A small air cylinder is held by its plain barrel, 11 mm across, in a split clamp. The upper half exists; you design the lower one. Datum is the barrel's axis. The upper half is 24 mm wide across the barrel and 12 mm long along it. Its joint face lies 0.3 mm above the axis, with two M3 threads, 8 mm deep, at 8.4 mm to each side. The cylinder pulls along its barrel with up to 12.7 N, and a knock may bring 30 N. The barrel must slide and turn when the clamp is slackened. It rides on a performer's headpiece, so keep it light and free of sharp corners. Two are needed.

This half only has to press a round saddle against the barrel. It is milled from 6061, which is light, and matches the upper half's 24 x 12 mm outline.

The joint face stops 0.3 mm short of the axis. The two halves therefore never meet, and the screws always squeeze the barrel. The saddle has the barrel's own 11 mm diameter, so it doesn't dent the thin tube.

Two 3.4 mm holes at 8.4 mm leave 1.2 mm of wall to the barrel. The part reaches 13 mm below the axis, so an M3 x 20 screw enters the upper half's thread by 6.7 mm. At 0.3 N m each screw pulls about 500 N. With a friction of 0.15 on both halves the grip is about 300 N, ten times the knock. The two bottom edges along the barrel are rounded to 1.5 mm. All other edges are broken by 0.3 mm, since the brief doesn't allow them square. Between each hole and the saddle this leaves a joint face 0.6 mm wide.

CAD program (build123d, mm):

```python
"""Mouth cap, drawn upside down: the barrel's axis is z, and +y points down from it."""

from build123d import *

SIDES = (-1, 1)
BARREL_D = 11
BLOCK_CORNER = 1.5
EDGE_BREAK = 0.3  # on all edges but the two rounded ones
BLOCK_W = 24
BLOCK_T = 12
BLOCK_H = 13
BLOCK_GAP = 0.6
BLOCK_SCREW_AT = 8.4
CLEAR = {3: 3.4, 4: 4.5, 5: 5.5}


def peg(d, at, along, length):
    """A round bar or hole from a point along a direction."""
    return Solid.make_cylinder(d / 2, length, Plane(origin=at, z_dir=along))


def block_half(corner):
    """Half of the split clamp: the barrel runs along z, the half lies toward +y."""
    with BuildPart() as part:
        with BuildSketch():
            with Locations((0, BLOCK_GAP / 2)):
                Rectangle(BLOCK_W, BLOCK_H - BLOCK_GAP / 2, align=(Align.CENTER, Align.MIN))
            fillet(vertices().group_by(Axis.Y)[-1], corner)
            Circle(BARREL_D / 2, mode=Mode.SUBTRACT)
        extrude(amount=BLOCK_T / 2, both=True)
    return part.part


with BuildPart() as part:
    add(block_half(BLOCK_CORNER))
    chamfer(part.edges().filter_by(Axis.Z).group_by(Axis.Y)[0], EDGE_BREAK)  # joint face, along the barrel
    ends = part.edges().group_by(Axis.Z)
    chamfer(ends[0] + ends[-1], EDGE_BREAK)
    for side in SIDES:
        add(peg(CLEAR[3], (side * BLOCK_SCREW_AT, 0, 0), (0, 1, 0), BLOCK_H), mode=Mode.SUBTRACT)
    rims = part.edges().filter_by(GeomType.CIRCLE).group_by(Axis.Y)  # the screw holes' rims come first and last
    chamfer(rims[0] + rims[-1], EDGE_BREAK)

result = part.part
```
